To turn a welding torch, a steel pinion with 60 teeth of module 1, 8 mm wide, drives this gear at 1.6 to 1; the shafts are 78 mm apart, set 0.05 mm closer at assembly. Distances run forward from the front face of the torch's bearing. The gear presses on the bearing's inner ring, which reaches from 60 to 75 mm diameter, and fits over a hub 60 mm across that ends at 5 mm. Fixed screw heads outside 82 mm diameter reach 4.7 mm, the pinion's teeth lie from 5.5 to 13.5 mm, and a cover begins at 15 mm. The tool flange enters from the front with a 70 mm pilot, which ends at 9.5 mm, and its eight M3 screws, on a 50 mm circle, pass through to the hub. A 40 mm cable way stays free. Peak torque is 7.2 N m. 400 gears a year.

Ratio and shaft distance give 96 teeth and a 96 mm pitch circle. The load is light: 7200 / 48 = 150 N at the teeth, or about 45 MPa at their roots. 42CrMo4, bought hardened and tempered, carries that easily and can still be hobbed, so there is no later heat treatment to distort a thin ring.

The gear also links bearing, hub and tool flange. Its rear collar, 68 mm across, touches only the inner ring. A 60 mm recess centres it on the hub and is 5.2 mm deep, so a gap of 0.2 mm remains there and the screws clamp the bearing.

In front, a 70 mm recess centres the tool flange. The 4.3 mm web between the recesses has the 40 mm cable bore and eight 3.4 mm screw holes.

The 8 mm toothed rim matches the pinion's position. It runs 0.8 mm clear of the screw heads and 1.5 mm clear of the cover.

CAD program (CadQuery, mm):

```python
"""Ring gear. Its axis is z, which points forward; the front face of the torch's bearing lies at z = 44.
J2 to J6 are joints of the welding robot, and the torch turns on J6."""

import math
import cadquery as cq

J6_MODULE = 1
J6_WHEEL_TEETH = 96
WRIST_BORE = 40
J6_BEARING, J6_BEARING_X, J6_GEAR_X, J6_GEAR_WIDTH = (60, 90, 13), 31, 49.5, 8  # crossed roller ring CRBH6013
J6_RETAINER_X = J6_BEARING_X + J6_BEARING[2]
HUB_END_X, FLANGE_PILOT_X = 49, 53.5
FLANGE_SCREW_CIRCLE, FLANGE_SCREW_COUNT, FLANGE_SCREW_CLEARANCE = 50, 8, 3.4
BACKLASH = 0.05  # of each gear, in modules
J6_FACE = (J6_GEAR_X, J6_GEAR_X + J6_GEAR_WIDTH)
J6_WHEEL_PROFILE = [(30.5, J6_RETAINER_X), (34, J6_RETAINER_X), (34, J6_FACE[0]), (49, J6_FACE[0]), (49, J6_FACE[1]), (35.5, J6_FACE[1]), (35, J6_FACE[1] - 0.5), (35, FLANGE_PILOT_X),
                    (WRIST_BORE / 2, FLANGE_PILOT_X), (WRIST_BORE / 2, HUB_END_X + 0.2), (30, HUB_END_X + 0.2), (30, J6_RETAINER_X + 0.5)]


def polar(radius, angle):
    return radius * math.cos(math.radians(angle)), radius * math.sin(math.radians(angle))


def involute_gear(workplane, module, teeth):
    """Draws a 20 degree spur gear with a tooth on +x; each flank is the arc through three points of its involute."""
    pitch, angle = module * teeth / 2, math.radians(20)
    base, tip, root = pitch * math.cos(angle), pitch + module, pitch - 1.25 * module

    def half(r):
        roll = math.acos(min(base / r, 1))
        return math.degrees((math.pi / 2 - BACKLASH) / teeth + math.tan(angle) - angle - math.tan(roll) + roll)

    flank = (root, pitch, tip + 0.2)
    for k in range(teeth):
        middle = k * 360 / teeth
        rising, falling = ([polar(r, middle + side * half(r)) for r in flank] for side in (-1, 1))
        workplane = workplane.lineTo(*rising[0]) if k else workplane.moveTo(*rising[0])
        workplane = workplane.threePointArc(rising[1], rising[2]).lineTo(*falling[2]).threePointArc(falling[1], falling[0])
    return workplane.close()


gear = cq.Workplane("XZ").polyline(J6_WHEEL_PROFILE).close().revolve(360, (0, 0, 0), (0, 1, 0))

gaps = involute_gear(
    cq.Workplane("XY").workplane(offset=J6_FACE[0]).circle(J6_MODULE * (J6_WHEEL_TEETH / 2 + 3)),
    J6_MODULE, J6_WHEEL_TEETH,
).extrude(J6_GEAR_WIDTH)
gear = gear.cut(gaps)

# Clearance holes
holes = (
    cq.Workplane("XY")
    .workplane(offset=J6_RETAINER_X)
    .polarArray(FLANGE_SCREW_CIRCLE / 2, 0, 360, FLANGE_SCREW_COUNT)
    .circle(FLANGE_SCREW_CLEARANCE / 2)
    .extrude(J6_FACE[1] - J6_RETAINER_X)
)
result = gear.cut(holes)
```
